A hemostasis valve seals when its user turns a cap, which presses a rubber gland through a loose PTFE washer. Design the cap. Depths are measured down from the rim of the cup that it screws onto.

- Cup: outside thread 9.2 mm over an 8.4 mm root, pitch 0.8, right hand, down to 7.4. Bore 6.48 mm at the rim, 6.3 at 8.8.
- Washer: Ø6.25, hole 3.7, inside the cup. Its top lies at 4.4 when open. The cap must push it to 6.6 and positively no further.
- The gland pushes back with about 120 N at the end, and the setting must hold.
- Wires and catheters up to 2.67 mm enter through the cap, and must find the hole easily.
- Wet gloved fingers turn it with at most 20 N. Assume friction of 0.17 on the thread's 30° flanks and 0.05 on the washer.
- The kit tray allows 20 mm across.
- Clear, disposable, sterilised with ethylene oxide; 500,000 a year.

Finger force sets the diameter. The thread and washer take 120 × (0.13 + 0.87 + 0.13), about 135 N mm. Eight ribs, 17 mm across, bring that to 16 N and still fit the tray.

A central pusher tube reaches 6.6 mm below the cap's ceiling. It touches the washer at 4.4, and after 2.2 mm of travel the ceiling lands on the cup's rim, which is the stop. The tube is 6.1 mm at its end and 6.24 at its root, so it stays clear of the cup's bore. Its own bore is 3.4 mm or more, fed by a rounded funnel 6.6 mm wide.

The inside thread has 0.2 mm of play on the diameter. With a lead angle under 2° it holds itself.

Polycarbonate is clear and stands the sterilising. The cap is injection moulded, parted at its lower rim, and an unscrewing sleeve forms the thread. Ribs and pusher have 0.6° of draft.

The model, in CadQuery:

```python
"""Cap, in its open place on the valve. Z points up, out of the cup, whose rim is at 66.6."""

import cadquery as cq
from math import ceil, radians, tan

DRAFT = 0.6
PLAY = 0.2  # on the diameter of the thread
RIBS, RIB_W = 8, 1.9
CUP_D = 8.4
SEAT_Z = 57.2
THREAD_D, THREAD_PITCH, THREAD_Z, THREAD_FLANK = 9.2, 0.8, 59.2, 30
CAP_CREST_W = THREAD_PITCH / 4
GLAND_L = 4.6
GLAND_TOP = SEAT_Z + GLAND_L  # behind the cup's thread
NIP = 0.1  # the open cap still presses the gland by this, which keeps its thread loaded
WASHER_T = 0.5
WASHER_Z = GLAND_TOP - NIP
CAP_D, CAP_GRIP_D, CAP_Z, CAP_CEILING, CAP_TOP = 15.6, 17.0, 62.5, 68.8, 70.2
PUSHER_D, PUSHER_BORE, PUSHER_Z = 6.1, 3.4, WASHER_Z + WASHER_T
FUNNEL_D, FUNNEL_DEPTH = 6.6, 1.1
THREAD_LIFT = 0.08  # the gland lifts the cap through its play, onto the thread's flanks


def drafted(length, draft=DRAFT):
    """What the draft adds to a diameter over a length."""
    return 2 * length * tan(radians(draft))


def turned(*outline, rounds=None):
    """A solid of revolution about Z from (diameter, height) corners; rounds gives a radius by corner number."""
    corners = [(d / 2, z) for d, z in outline]
    section = cq.Sketch().polygon([*corners, corners[0]])
    for corner, radius in (rounds or {}).items():
        nearest = cq.selectors.NearestToPointSelector((*corners[corner], 0))
        section = section.vertices(nearest).fillet(radius).reset()
    return cq.Workplane("XZ").placeSketch(section).revolve(360, (0, 0, 0), (0, 1, 0))


def ridge(root_d, crest_d, crest_w, flank, lead):
    """One turn of a right-hand thread's ridge, from +X at z = 0, with its foot sunk a little into the wall."""
    crest = crest_d / 2
    foot = root_d / 2 + (0.05 if root_d > crest_d else -0.05)
    foot_w = crest_w + 2 * abs(crest - foot) * tan(radians(flank))
    return (
        cq.Workplane("XZ")
        .polyline([(foot, -foot_w / 2), (crest, -crest_w / 2), (crest, crest_w / 2), (foot, foot_w / 2)])
        .close()
        .sweep(cq.Wire.makeHelix(lead, lead, crest), isFrenet=True)
    )


def thread(turn, lead, first, envelope):
    """Turns of a ridge from the height first up through an envelope, which runs them out."""
    turn, envelope = turn.val(), envelope.val()
    count = ceil((envelope.BoundingBox().zmax - first) / lead) + 1
    solids = []
    for k in range(count):
        place = cq.Location(cq.Vector(0, 0, first + k * lead))
        solids += turn.moved(place).intersect(envelope).Solids()
    return cq.Workplane().newObject(solids)


def inside_run_out(root_d, crest_d, mouth, ceiling):
    """The envelope of an inside thread: chamfered at its mouth, and sunk into its ceiling."""
    return turned((0, mouth + 0.4), (crest_d - 0.2, mouth + 0.4), (root_d + 0.2, mouth), (root_d + 0.2, ceiling + 0.1), (0, ceiling + 0.1))


def grip_rib(across, parting, end, edge):
    """One rib on +X, drafted away from its parting line, with rounded edges."""
    less = drafted(end - parting)
    return (
        cq.Workplane("XY", origin=(across / 2 - 0.8, 0, parting))
        .rect(1.6, RIB_W)
        .workplane(offset=end - parting)
        .rect(1.6 - less, RIB_W - less)
        .loft(ruled=True)
        .faces(">X")
        .edges("not <Z")
        .fillet(edge)
    )


root, crest = THREAD_D + PLAY, CUP_D + PLAY
rib = grip_rib(CAP_GRIP_D, CAP_Z, CAP_TOP - 0.1, 0.4)
ribs = cq.Workplane("XY").polarArray(0, 0, 360, RIBS).eachpoint(lambda place: rib.val().moved(place))
cap_thread = thread(ridge(root, crest, CAP_CREST_W, THREAD_FLANK, THREAD_PITCH), THREAD_PITCH,
                    THREAD_Z + THREAD_PITCH / 2 + THREAD_LIFT, inside_run_out(root, crest, CAP_Z, CAP_CEILING))
cap = turned(
    # Pusher and the room for the cup
    (PUSHER_BORE, PUSHER_Z), (PUSHER_D, PUSHER_Z), (PUSHER_D + drafted(CAP_CEILING - PUSHER_Z), CAP_CEILING),
    (root, CAP_CEILING), (root, CAP_Z),
    # Wheel and entry funnel
    (CAP_D, CAP_Z), (CAP_D - drafted(CAP_TOP - CAP_Z), CAP_TOP),
    (FUNNEL_D, CAP_TOP), (PUSHER_BORE + drafted(CAP_TOP - PUSHER_Z), CAP_TOP - FUNNEL_DEPTH),
    rounds={0: 0.2, 1: 0.1, 2: 0.25, 6: 0.4, 8: 1})

result = cap.union(ribs).union(cap_thread)
```
